One housing holds the last two drives of a small robot arm, tilt and tool. Make 400 a year.

Datum: the tilt axis is y, at x = z = 0. The tool axis is parallel to z, at x = -62, y = 0.

Both drives have a Ø54 body, a Ø58 board, a Ø66 flange with eight M3 on Ø60, and are 94 mm long from the output face. The tilt output is at y = -50 and its flange bears at y = -32. The tool output is at z = -40 and its flange bears at z = -22. The forearm ends at y = -41 and the tool's collar at z = -38; leave 1 mm to each. A lip seal, Ø66.4 to Ø69 and 2 mm deep, sits in each mouth.

The tilt cap's rim lies at y = 41, with three M2.5 screws on Ø61: one at x = -30.5, z = 0 and two at x = 25, z = ±17.5. Its legs seat at y = 38.5. The tool cap is held by the drive. Its rim falls from z = 66 at x = -2 to z = 31 at x = -85, then steps to z = 4.5. Both rims are given at the middle of a 1 mm foam joint.

A 4.5 mm harness joins the boards. Peak torque 28 Nm; splashes.

The two drives pass each other with 62 - 54 = 8 mm between their bodies. There is no room for two full barrel walls there, and the harness needs that gap. So the barrels share one hollow web and open into each other.

That makes it a cored shape: A356, sand cast. The head's wall is 3.5 mm and the tilt barrel's 4.2 mm at its middle, which leaves 4 and 3.5 mm round the Ø58 boards. The mould parts across the tilt axis, so the tilt barrel tapers 1.1° both ways from its middle. Its bore is straight, so the wall thins to 3.4 mm at the cap, and to 1.4 mm outside the lip seal. Centre the casting by the outside of that barrel for the first cut. The web runs into the tool barrel with a 32 mm blend and rises toward the tool cap.

Each drive gets a bore, a recess 0.2 mm clear of its flange all round, and a ring 10 mm deep for the M3 threads. The tilt seat is milled first, with a 3 mm clocking hole, and the tool seat is cut with the part located on it. Three lugs with drilled cones take the tilt cap. The tool barrel has none, as its cap stands on the drive.

The model, in CadQuery:

```python
"""Wrist housing."""

import math

import cadquery as cq

WRIST_OFFSET = 62
SEAM = 1  # gap between two links, and under each cover
BARREL_R = 36.5
WEB_BLEND = 32
TILT_BLEND = 4
NECK_WALL = 4
SMALL_WALL = 3.5
WEB_HALF, WEB_RISE, TILT_TAPER = (33, 35), 28, 1.1
RING, BOLT_DEPTH, PRINT = 10, 7.8, 16  # the ring behind a drive's flange, and its threads; how far a core stands out of its casting
CLOCK_D, CLOCK_DEPTH = 3, 4  # the hole that sets a casting's angle on its milling fixture
RECESS_PLAY, SEAL_SEAT, SEAL_DEPTH = 0.2, 1.5, 2  # round a drive's flange: its recess, and the step that the seam's lip seal is bonded in
RIM_RADIUS = 7
POST_HOLE = 3.2
LUG_W = 7.4
LUG_T = 10
LUG_SPOT = 5.7
LUG_POINT = 118
LUG_SUNK = 1.5
LUG_FLOOR = 10.5
LUG_THREAD = 6.5
LEAD = 0.4
CASE_FLANGE = 4
BAYS_AT = (55, 125)
PITCH = {2.5: 0.45, 3: 0.5}


class Size:
    """One of the three sizes of drive, named after its strain wave gear."""

    def __init__(self, name, ring, bearing, bolts):
        self.name = name
        self.ring = ring  # outside diameter of the circular spline
        self.bearing = bearing  # height of the output bearing
        self.bolts = bolts  # screws into the housing

    case_d = property(lambda g: g.ring + 4)
    bolt_circle = property(lambda g: g.ring + 10)
    flange_d = property(lambda g: g.ring + 16)
    seal_r = property(lambda g: g.flange_d / 2 + SEAL_SEAT)
    bolts_at = property(lambda g: 180 / g.bolts)
    shoulder = property(lambda g: g.bearing + CASE_FLANGE)


SMALL = Size(14, 50, 14, 8)


class Cap:
    """A white cap, in the frame of the drive under it. Its rim, as (y, z), starts on the web's side; the tool cap's falls to a skirt."""

    def __init__(self, r, top, rim, circle=0, lugs=()):
        self.r = r
        self.top = top
        self.rim = rim
        self.circle = circle  # of its three screws
        self.lugs = lugs  # (angle, z) of their seats in the casting


def small_lugs(neck, skirt):  # the screws pass outside the board
    return (270, neck), *[(angle, skirt) for angle in BAYS_AT]


TILT_CAP = Cap(BARREL_R - 0.6, 105, ((-60, 91), (60, 91)), 61, small_lugs(88.5, 88.5))
WRIST_CAP = Cap(BARREL_R, 107.5, ((-60, 106), (23, 71), (28, 44.5), (60, 44.5)))


def frame(origin, x, z):
    return cq.Location(cq.Plane(origin, x, z))


X, Y, Z = cq.Vector(1, 0, 0), cq.Vector(0, 1, 0), cq.Vector(0, 0, 1)
QUARTER = cq.Location((0, 0, 0), (0, 0, 1), 90)
TILT_OUT = -50
TOOL_OUT = -40


class Joint6:
    """An axis. The drive's case sits in one link, with the board's flat (-y) toward the web; its output is bolted to the other."""

    def __init__(self, name, size, at, mouth, cap):
        self.name = name
        self.size = size
        self.at = at  # the drive in the housing's frame
        self.mouth = mouth  # z of the housing's end face
        self.cap = cap


J5 = Joint6("J5", SMALL, frame((0, TILT_OUT, 0), Z, Y), 10, TILT_CAP)
J6 = Joint6("J6", SMALL, frame((-WRIST_OFFSET, 0, TOOL_OUT), Y, Z), 3, WRIST_CAP)


def tan(degrees):
    return math.tan(math.radians(degrees))


def polar(r, degrees):
    return r * math.cos(math.radians(degrees)), r * math.sin(math.radians(degrees))


def circle_of(d, count, start=0.0):
    return [polar(d / 2, start + 360 * k / count) for k in range(count)]


def placed(at, part):
    return cq.Workplane(obj=part.val().moved(at))


def turned(*points):
    """A body turned about Z, from (r, z) corners."""
    return cq.Workplane("XZ").polyline(points).close().revolve(360, (0, 0, 0), (0, 1, 0))


def sleeve(inner, outer, z0, z1):
    return turned((inner, z0), (outer, z0), (outer, z1), (inner, z1))


def drilled_depth(size, depth):
    return depth + 2 * PITCH[size]


def tapped(size, depth, way=-1):
    """A blind thread from z = 0, with the drilled hole under it."""
    core, floor = (size - PITCH[size]) / 2, drilled_depth(size, depth)
    return turned((0, 0), (size / 2, 0), (size / 2, way * depth), (core, way * depth), (core, way * floor), (0, way * floor))


def tap(body, points, size, z, depth, way, at):
    for x, y in points:
        body = body.cut(placed(at * cq.Location((x, y, z)), tapped(size, depth, way)))
    return body


def meets(drum):
    """Picks the edges along which another body runs into a turned one."""

    def on_drum(edge):
        if edge.geomType() in ("CIRCLE", "LINE"):
            return False
        return drum.val().distance(cq.Vertex.makeVertex(*edge.positionAt(0.5).toTuple())) < 0.01

    return on_drum


def barrel(r, z0, z1):
    """A cylinder whose ends, the core prints, are drafted."""
    return turned((0, z0 - 0.1 * r), (r, z0), (r, z1), (0, z1 + 0.1 * r))


def under_rim(cap):
    """All that lies under a cap's rim, less half the seam."""
    body = (
        cq.Workplane("YZ", origin=(-60, 0, 0))
        .polyline([(cap.rim[0][0], 20), (cap.rim[-1][0], 20), *cap.rim[::-1]])
        .close()
        .offset2D(-SEAM / 2, "intersection")
        .extrude(120)
    )
    # the rim's outer corner, then the hollow one at the skirt
    for (y, z), radius in zip(cap.rim[1:-1], (RIM_RADIUS - SEAM / 2, RIM_RADIUS + SEAM / 2)):
        body = body.edges(cq.selectors.NearestToPointSelector((0, y, z))).fillet(radius)
    return body


def past_rim(j):
    """The part of the core that forms the rim under a cap."""
    return placed(j.at, sleeve(0, j.cap.r + 4, 40, 160).cut(under_rim(j.cap)))


def seat_ring(j, r, wall):
    """The metal round a drive's flange, which takes its screws, and its fillet to the wall."""
    back, inner = j.size.shoulder + RING, r - wall + 0.2
    ring = (
        cq.Workplane("XZ")
        .moveTo(0, -40)
        .lineTo(r, -40)
        .lineTo(r, back + 3)
        .lineTo(inner, back + 3)
        .lineTo(inner, back + 2.5)
        .tangentArcPoint((inner - 2.5, back), relative=False)
        .lineTo(0, back)
        .close()
        .revolve(360, (0, 0, 0), (0, 1, 0))
    )
    return placed(j.at, ring)


def mouth(j, r):
    """The stepped opening that a drive goes into, with the seat of the seam's seal."""
    g, seat = j.size, j.size.seal_r
    recess, bore = g.flange_d / 2 + RECESS_PLAY, g.case_d / 2
    lead_in = [(recess, g.shoulder), (bore + LEAD, g.shoulder), (bore, g.shoulder + LEAD)]
    rim = [(seat, j.mouth), (seat, j.mouth + SEAL_DEPTH), (recess, j.mouth + SEAL_DEPTH)]
    return placed(j.at, turned((0, -30), (r, -30), (r, j.mouth), *rim, *lead_in, (bore, g.shoulder + RING + 1), (0, g.shoulder + RING + 1)))


def lug(j, angle, z):
    x, y = polar(j.cap.circle / 2 + 7, angle)
    return placed(j.at, cq.Workplane("XY", origin=(x, y, z + LUG_SUNK)).slot2D(14 + LUG_W, LUG_W, angle).extrude(-LUG_T))


def seat_rise(d):
    """How far the cone in a lug has risen at that diameter, from the edge of the leg's hole."""
    return (d - POST_HOLE) / 2 / tan(LUG_POINT / 2)


def bolt_points(g):
    return circle_of(g.bolt_circle, g.bolts, g.bolts_at)


def clock_point(g):
    return polar(g.bolt_circle / 2, 90)


def machine_housing(body, j, datum=False):
    """A casting's datum is the seat that is cut first; all else is cut with the casting located on it."""
    g = j.size
    body = tap(body, bolt_points(g), 3, g.shoulder, BOLT_DEPTH, 1, j.at)
    if datum:
        reamed, drilled = CLOCK_D / 2, CLOCK_D / 2 - 0.1
        clock = turned((0, 0), (reamed, 0), (reamed, CLOCK_DEPTH + 1), (drilled, CLOCK_DEPTH + 1), (drilled, CLOCK_DEPTH + 1.5), (0, CLOCK_DEPTH + 1.5))
        body = body.cut(placed(j.at * cq.Location((*clock_point(g), g.shoulder)), clock))
    for angle, z in j.cap.lugs:
        point = polar(j.cap.circle / 2, angle)
        spot = turned((0, seat_rise(0)), (LUG_SPOT / 2, seat_rise(LUG_SPOT)), (LUG_SPOT / 2, LUG_FLOOR), (0, LUG_FLOOR))
        body = body.cut(placed(j.at * cq.Location((*point, z)), spot))
        body = tap(body, [point], 2.5, z, LUG_THREAD, -1, j.at)
    return body


def head_tee(wall):
    """The flange barrel with the web from the tilt barrel, which is level underneath and rises toward the cap."""
    sections = []
    for x in 0, WRIST_OFFSET:
        rise = x * tan(WEB_RISE) / 2
        section = cq.Workplane(cq.Plane((-x, 0, rise), -Z, X)).ellipse(WEB_HALF[1] + rise - 1.1 * wall, WEB_HALF[0] - wall)
        sections.append(section.val())
    web = cq.Workplane(obj=cq.Solid.makeLoft(sections))
    flange = placed(J6.at * QUARTER, barrel(BARREL_R - wall, J6.mouth - 25, WRIST_CAP.top + PRINT / 2))
    return web.union(flange).edges().filter(meets(flange)).fillet(WEB_BLEND + wall)


def wrist_skin():
    ends = [(J5.mouth - PRINT, TILT_OUT + J5.mouth - PRINT), (TILT_CAP.top, TILT_OUT + TILT_CAP.top)]
    (r0, z0), (r1, z1) = [(BARREL_R + 0.2 - abs(y) * tan(TILT_TAPER), z) for z, y in ends]
    tilt = placed(J5.at * QUARTER, turned((0, z0), (r0, z0), (BARREL_R + 0.2, -TILT_OUT), (r1, z1), (0, z1)))
    return tilt.union(head_tee(0)).edges().filter(meets(tilt)).fillet(TILT_BLEND)


def wrist_room():
    room = (
        head_tee(SMALL_WALL)
        .cut(seat_ring(J6, BARREL_R, SMALL_WALL))
        .cut(cq.Workplane("XY").box(200, 100, 60).translate((0, 0, NECK_WALL - BARREL_R - 30)))
        .union(placed(J5.at * QUARTER, sleeve(0, BARREL_R - NECK_WALL, 0, TILT_CAP.top)))
        .cut(seat_ring(J5, BARREL_R, NECK_WALL))
    )
    for angle, z in TILT_CAP.lugs:
        room = room.cut(lug(J5, angle, z))
    return room.union(mouth(J5, BARREL_R + 1)).union(mouth(J6, WRIST_OFFSET)).union(past_rim(J5)).union(past_rim(J6))


wrist = wrist_skin().cut(wrist_room())
wrist = machine_housing(wrist, J5, datum=True)
wrist = machine_housing(wrist, J6)

result = wrist
```
